A shoe strapped to the footplate of a gait trainer must not slip backwards or sideways at the heel. The footplate is 8 mm aluminium, 104 mm wide at the heel with rounded rear corners, and ends 115 mm behind the ankle's axis. Shoes have heels up to 85 mm wide, centred on the plate, and are put on from above by a therapist. The part that holds the heel stays on the plate for good and may be pushed sideways with 150 N at its top edge. Clinics use it indoors, and 300 are made a year.

A heel is round behind and straight at the sides, so a strip rolled to a U fits it without any tool of its own. Inside it is 88 mm wide, which lets an 85 mm heel drop in. The half circle of 44 mm radius runs into straight sides 25 mm long, and these hold the shoe sideways.

The strip is 4 mm thick and 45 mm high, laser-cut flat and then rolled. 5052-H32 takes that bend easily and welds to the aluminium plate. The weld softens it to roughly 90 MPa of yield. A 150 N push at the top gives 150 × 45 / (73 × 4² / 6) = 35 MPa when the cup's 73 mm length shares it. At the open front end of a side the push spreads over only about 45 mm of the root, and gives 150 × 45 / (45 × 4² / 6) = 56 MPa. This end sets the thickness: in 3 mm strip it would reach 100 MPa, which is more than the softened metal bears.

Outside, the cup is 96 mm wide, so on a 104 mm plate there is 4 mm on each side for the weld. The top is open for the therapist, and the cup is painted with the footplate. Square corners at the top front of the sides could cut a hand or an ankle. The flat strip is therefore cut with a 10 mm radius there, and its top and front edges are broken by 0.5 mm before it is rolled.

The model, in build123d:

```python
"""Heel cup.

The origin is the half circle's centre on the footplate's top face, 60 mm behind the ankle's axis; y points to the rear, z up.
"""

import math
from build123d import *

HEEL = 44
HEEL_LEG = 25
HEEL_HIGH = 45
HEEL_SHEET = 4
HEEL_CORNER = 10  # at the top front of each side
HEEL_BREAK = 0.5
Z = Vector(0, 0, 1)


def rounded_path(points, closed):
    """Lines and arcs through corners (x, y) or (x, y, radius)."""
    spots, stops = [Vector(p[0], p[1]) for p in points], []
    for k, (p, here) in enumerate(zip(points, spots)):
        if len(p) < 3 or not p[2]:
            stops.append((here, None, here))
            continue
        back, on = (spots[k - 1] - here).normalized(), (spots[(k + 1) % len(spots)] - here).normalized()
        half = math.radians(back.get_angle(on)) / 2
        run = p[2] / math.tan(half)
        stops.append((here + back * run, here + (back + on).normalized() * (p[2] / math.sin(half) - p[2]), here + on * run))
    edges = []
    for k, (first, middle, last) in enumerate(stops):
        if (k or closed) and (first - stops[k - 1][2]).length > 1e-6:
            edges.append(Edge.make_line(stops[k - 1][2], first))
        if middle is not None:
            edges.append(Edge.make_three_point_arc(first, middle, last))
    return Wire(edges)


def outline(points, plane=Plane.XY):
    """A sketch through corners (x, y) or (x, y, radius)."""
    face = Face(rounded_path(points, True))
    return plane * (face if face.normal_at().Z > 0 else -face)


def mirrored(half):
    return [*half, *[(-p[0], *p[1:]) for p in reversed(half)]]


def folded(line, thick, plane=Plane.XY):
    """The section of a bent sheet whose middle runs through (x, y) or (x, y, inside radius)."""
    spots, sides = [Vector(p[0], p[1]) for p in line], []
    ways = [(b - a).normalized() for a, b in zip(spots, spots[1:])]
    for hand in (1, -1):
        side = []
        for k, (p, here) in enumerate(zip(line, spots)):
            before, after = ways[max(k - 1, 0)], ways[min(k, len(ways) - 1)]
            normal = Z.cross(before + after).normalized()
            spot = here + normal * (hand * thick / 2 / normal.dot(Z.cross(before)))
            side.append((spot.X, spot.Y, p[2] + thick * (hand * before.cross(after).Z < 0) if len(p) > 2 else 0))
        sides += side[::hand]
    return outline(sides, plane)


HEEL_LINE = mirrored([(HEEL + HEEL_SHEET / 2, -HEEL_LEG), (HEEL + HEEL_SHEET / 2, HEEL + HEEL_SHEET / 2, HEEL)])

with BuildPart() as heel:
    extrude(folded(HEEL_LINE, HEEL_SHEET), HEEL_HIGH)
    fillet(heel.edges().filter_by(Axis.X).group_by(Axis.Z)[-1], HEEL_CORNER)
    chamfer(heel.edges().group_by(Axis.Z)[-1].filter_by(Axis.X, reverse=True), HEEL_BREAK)  # it runs on round the corners and down the front

result = heel.part
```
